This bracket joins the pan spindle of a camera head to its tilt servo. The servo's body tilts with the head, from 30° down to 60° up, while your part stands still.

Datum: the tilt axis, along x; y backward, z up. The servo's output horn and an opposite bearing hub, both 28 in diameter, have faces at x = ±21, with M3 threads on a 22 circle at 45°. Leave 13 free in the middle of both. The servo's body reaches 34 forward, 14 back and 14.5 up and down. The head's floor is 16 above the axis and turns with it. A rubber cable bush, 12 in diameter, stands 1 below the floor at x = -29, y = 4.

The pan spindle carries a 3 mm stop plate, 28 in diameter, whose top at z = -30 is your seat. The spindle's 6 pilot comes up through it, and four M3 screws go in from above on a 14 circle, along x and y. Their heads are 3 high.

Load: 35 N sideways, 57 above the axis. Rain. 300 a year.

The servo needs support on both sides, so the part is a U. I laser-cut it from 3 mm 5052, fold it twice, then tumble and anodise it.

The legs stand 42 apart inside, to fit horn and hub, and their ends are round about the axis with a radius of 15. The head's floor therefore passes 1 mm above them at every tilt. The cable bush needs a change for that: it reaches 1 mm over the leg at -x, and 1 below the floor it clears the leg's end by only 0.02 mm, so it would rub. I ask the head's designer to glue it in 1 mm higher, flush with the floor, which gives it the same 1 mm. The legs keep their radius of 15, as one of 14 would leave only 1.3 mm of metal outside the screw holes.

The base is 30 wide, and its top lies 27 below the axis. At 30° down the servo's underside comes within 1.4 mm of the base's front edge, so a base 6 mm wider would touch.

A push of 35 N, 57 above the axis, gives a pair of 44 N in the legs and 17.5 N sideways in each. Where a leg's load reaches the clamped middle, that makes about 1 N m on 45 mm³, or 23 MPa.

Each leg has four 3.4 mm holes round one of 13. The base has four round a 6.3 mm hole, which centres it on the pilot.

CAD program (FreeCAD, mm):

```python
"""Neck yoke."""

import math

import FreeCAD as App
import Part
from FreeCAD import Vector

UP = Vector(0, 0, 1)
THICK = 3
CLEAR = {3: 3.4, 4: 4.5, 5: 5.5, 6: 6.6}  # clearance holes
HEAD_SERVO = dict(thick=29, wide=30, head=14, tail=34, rows=(8, 28), across=8)
HORN_D = 28
HORN_T = 6
HORN_PCD = 22
HORN_INNER_PCD = 14
YOKE_X = HEAD_SERVO["wide"] / 2 + HORN_T
TILT_RISE = 34
SPINDLE_COLLAR = (28.5, 1)
SPINDLE_PILOT = 6


def ring(pcd, count=4, start=45):
    angles = [math.radians(start + k * 360 / count) for k in range(count)]
    return [Vector(pcd / 2 * math.cos(a), pcd / 2 * math.sin(a), 0) for a in angles]


def drill(shape, points, d, axis=UP, depth=8, above=5):
    holes = [Part.makeCylinder(d / 2, depth + above, p - axis * depth, axis) for p in points]
    return shape.cut(holes)


def rounded_block(x, z, radius):
    """A block from -x to x, upwards from z, with its two lower long edges rounded."""
    block = Part.makeBox(2 * x, 2 * HORN_D, HORN_D - z, Vector(-x, -HORN_D, z))
    edges = [
        e for e in block.Edges
        if abs(e.CenterOfMass.z - z) < 1e-3 and abs(abs(e.CenterOfMass.x) - x) < 1e-3
    ]
    return block.makeFillet(radius, edges)


def horn_holes(shape, x):
    """The horn's or idler hub's screws, and the idler's clearance, through legs at +-x."""
    face = Vector(x + THICK, 0, 0)
    axis = Vector(1, 0, 0)
    screws = [face + Vector(0, p.x, p.y) for p in ring(HORN_PCD)]
    shape = drill(shape, screws, CLEAR[3], axis, 2 * (x + THICK))
    return drill(shape, [face], 13, axis, 2 * (x + THICK))


x, base = YOKE_X + THICK, SPINDLE_COLLAR[1] + THICK - TILT_RISE

# folded sheet, bent with an inner radius of its thickness
sheet = rounded_block(x, base, 2 * THICK).cut(rounded_block(x - THICK, base + THICK, THICK))

# side outline: straight legs with round tops about the tilt axis
r = HORN_D / 2 + 1
x0, z0 = -x - 1, base - 1
corners = [Vector(x0, -r, 0), Vector(x0, -r, z0), Vector(x0, r, z0), Vector(x0, r, 0)]
edges = [Part.LineSegment(a, b).toShape() for a, b in zip(corners, corners[1:])]
edges.append(Part.Arc(corners[3], Vector(x0, 0, r), corners[0]).toShape())
outline = Part.Face(Part.Wire(edges)).extrude(Vector(2 * (x + 1), 0, 0))

yoke = sheet.common(outline)
yoke = horn_holes(yoke, YOKE_X)
centre = Vector(0, 0, base)
yoke = drill(yoke, [centre + p for p in ring(HORN_INNER_PCD, start=0)], CLEAR[3])
yoke = drill(yoke, [centre], SPINDLE_PILOT + 0.3)

result = yoke.removeSplitter()
Part.show(result)
```
